- Holds a solenoid coil on its core tube. An electrician undoes it by hand to change the coil.
- Datum: the coil's outer end face, a flat steel ring with a 23.2 mm bore.
- The tube is 23 mm across up to 7.8 mm from the datum. An M20 x 1.5 male thread follows from 10.3 to 19.3 mm, with a 1 mm bevel at its end.
- An override pin in the end of the tube must stay within reach of a tool.
- An O-ring of 22.5 x 2 mm lies round the tube at the datum. The nut must press it on both tube and coil, against splash water.
- Tightened to 4 Nm; the coil runs at up to about 85 °C.
- The axis is 23 mm above a subplate.
- 20,000 a year.

4 Nm on M20 clamps with about 1 kN. Over 7.3 mm of engaged thread that is only some 2 MPa of shear, so glass-filled polyamide will do and cannot rust. Creep at 85 °C is still to be tested.

The mouth is a cone, from 28.4 mm down to 23.6 mm over 2.4 mm. It pushes the O-ring inward and forward at once, onto tube and coil. A 23.4 mm bore clears the tube to a depth of 11 mm, where the thread begins. The nut is open right through, so the override pin can be reached.

Twelve flutes on a 33.5 mm head give wet fingers a grip. Between thread and flutes the wall would be over 5 mm thick and would sink. A ring groove cored from the outer end leaves about 2 mm on each side of it.

The mould parts where the flutes begin, and an unscrewing core forms the thread.

The part in build123d (millimetres):

```python
"""Coil nut."""

from build123d import *

LOW = (Align.CENTER, Align.CENTER, Align.MIN)
NUT_D, NUT_L, NUT_EDGE, NUT_COLLAR_D, NUT_COLLAR_L = 33.5, 19.5, 2, 30.5, 5
FLUTES, FLUTE_R, FLUTE_DEPTH = 12, 2.6, 1.3
NUT_THREAD = 20
NUT_CLEAR_D = 23.4
NUT_CLEAR_L = 11
NUT_SEAT_D, NUT_SEAT_L = 28.4, 2.4  # a cone that presses the ring on both tube and coil
NUT_CORE_R, NUT_CORE_W = 12.7, 1.6


def section(*points):
    """Half section of a round piece about z, from (diameter, z) corners."""
    with BuildSketch(Plane.XZ) as half:
        Polygon(*[(d / 2, z) for d, z in points], align=None)
    return half.sketch


core_floor = NUT_CLEAR_L + 2
with BuildPart() as nut:
    revolve(section((NUT_SEAT_D, 0), (NUT_COLLAR_D - 0.2, 0), (NUT_COLLAR_D, NUT_COLLAR_L), (NUT_D, NUT_COLLAR_L), (NUT_D - 0.5, NUT_L),
                    (NUT_THREAD, NUT_L), (NUT_THREAD, NUT_CLEAR_L), (NUT_CLEAR_D, NUT_CLEAR_L), (NUT_CLEAR_D + 0.2, NUT_SEAT_L)), Axis.Z)
    fillet(nut.edges().group_by(Axis.Z)[-1].sort_by(SortBy.RADIUS)[-1], NUT_EDGE)
    with Locations((0, 0, NUT_COLLAR_L)), PolarLocations(NUT_D / 2 + FLUTE_R - FLUTE_DEPTH, FLUTES, 180 / FLUTES):
        Cone(FLUTE_R, FLUTE_R + 0.25, NUT_L - NUT_COLLAR_L, align=LOW, mode=Mode.SUBTRACT)
    with BuildSketch(Plane.XZ):  # cored out from the end
        with Locations((NUT_CORE_R, (core_floor + NUT_L) / 2)):
            Trapezoid(NUT_CORE_W, NUT_L - core_floor, 89, rotation=180)
    revolve(axis=Axis.Z, mode=Mode.SUBTRACT)

result = nut.part
```
